- Job: one of the columns that carry a docking station's deck, between its floor and its top rails.
- Datum: floor surface, z = 0. The top rails' underside is at z = 798.5 mm.
- A deck header, 40 mm wide, joins the face toward the equipment bay, from z = 648.5 to 708.5.
- Side faces 40 mm apart: a partition screws to one, with M5 on its centreline at z = 78.5, 328.5 and 578.5. Door-frame pieces butt on the other at the front, and a lug for the top rail at the rear.
- Mounting plates hang from the bay face: M5 at ±10 mm from its middle, z = 93.5, 373.5 and 563.5.
- Partitions come on the left or the right side, depending on the place; the middle rear column has none, and only the rear columns carry mounting plates.
- Load: 2,200 N at worst, through the header's middle.
- Inside a weatherproof cabinet; the frame is finished as one piece before anything is screwed to it.
- 200 a year.

The column is short and lightly loaded, so stock tube will do: 40 × 30 × 2 mm mild steel, sawn to 798.5 mm. The 40 mm side spans the two given faces; the 30 mm depth is my choice.

The header's middle lies 15 + 20 = 35 mm behind the tube's axis, so 2,200 N also bends it with 77 N m. At the section weakened by two holes, compression and bending add up to about 50 MPa, far below the 235 MPa yield.

A 2 mm wall holds only two and a half turns of M5. The screw points are therefore 7 mm holes for rivet nuts, with a small countersink so that their heads lie flush and the partition sits flat.

Both side faces get the partition holes. One drilled part then serves every position, and nuts are set after coating only where a screw will go.

The part in FreeCAD (millimetres):

```python
"""Upright."""

import FreeCAD as App
import Part
from FreeCAD import Vector

TOP = 1040
POST = 70
BASE_TOP = 170
EAVES = TOP - POST  # underside of the top rails
MEMBER_W = 40
MEMBER_WALL = 2
MEMBER_R = 4
FLOOR_T = 1.5
FLOOR_TOP = BASE_TOP + FLOOR_T
UPRIGHT_D = 30
PARTITION_SCREW_ZS = (250, 500, 750)
PLATE_SCREW_X = 10
PLATE_SCREW_ZS = (265, 545, 735)
RIVET_NUTS, RIVET_NUT_HEAD = {5: (7, 9.8, 5.5), 6: (9, 11.2, 6.5)}, 0.5  # hole, length as set, thread; depth of the sunk head
X, Y = Vector(1, 0, 0), Vector(0, 1, 0)
SIDES = (-1, 1)


def grid(xs, ys, zs):
    return [Vector(x, y, z) for x in xs for y in ys for z in zs]


def both(size, middle=0):
    return (middle - size, middle + size)


def holes(shape, points, way, d, depth):
    return shape.cut([Part.makeCylinder(d / 2, depth, p, way) for p in points])


def chamfered(shape, points, way, d, size):
    """A 45 degree lead-in on the mouth of a hole of diameter d."""
    return shape.cut([Part.makeCone(d / 2 + size, d / 2, size, p, way) for p in points])


def rivet_holes(shape, points, way, d, wall):
    """Seats for rivet nuts with flush heads."""
    shape = holes(shape, points, way, RIVET_NUTS[d][0], wall)
    return chamfered(shape, points, way, RIVET_NUTS[d][0], RIVET_NUT_HEAD)


def bar(w, h, length, radius):
    """An upright bar with rounded long edges, centred on the z axis."""
    box = Part.makeBox(w, h, length, Vector(-w / 2, -h / 2, 0))
    return box.makeFillet(radius, [e for e in box.Edges if e.BoundBox.ZLength > length / 2])


def tube(length, w, h, wall, radius):
    return bar(w, h, length, radius).cut(bar(w - 2 * wall, h - 2 * wall, length, radius - wall))


upright = tube(EAVES - FLOOR_TOP, MEMBER_W, UPRIGHT_D, MEMBER_WALL, MEMBER_R)
for side in SIDES:  # partition
    upright = rivet_holes(upright, grid([side * MEMBER_W / 2], [0], [z - FLOOR_TOP for z in PARTITION_SCREW_ZS]), X * -side, 5, MEMBER_WALL)
upright = rivet_holes(upright, grid(both(PLATE_SCREW_X), [-UPRIGHT_D / 2], [z - FLOOR_TOP for z in PLATE_SCREW_ZS]), Y, 5, MEMBER_WALL)

result = upright
Part.show(result)
```
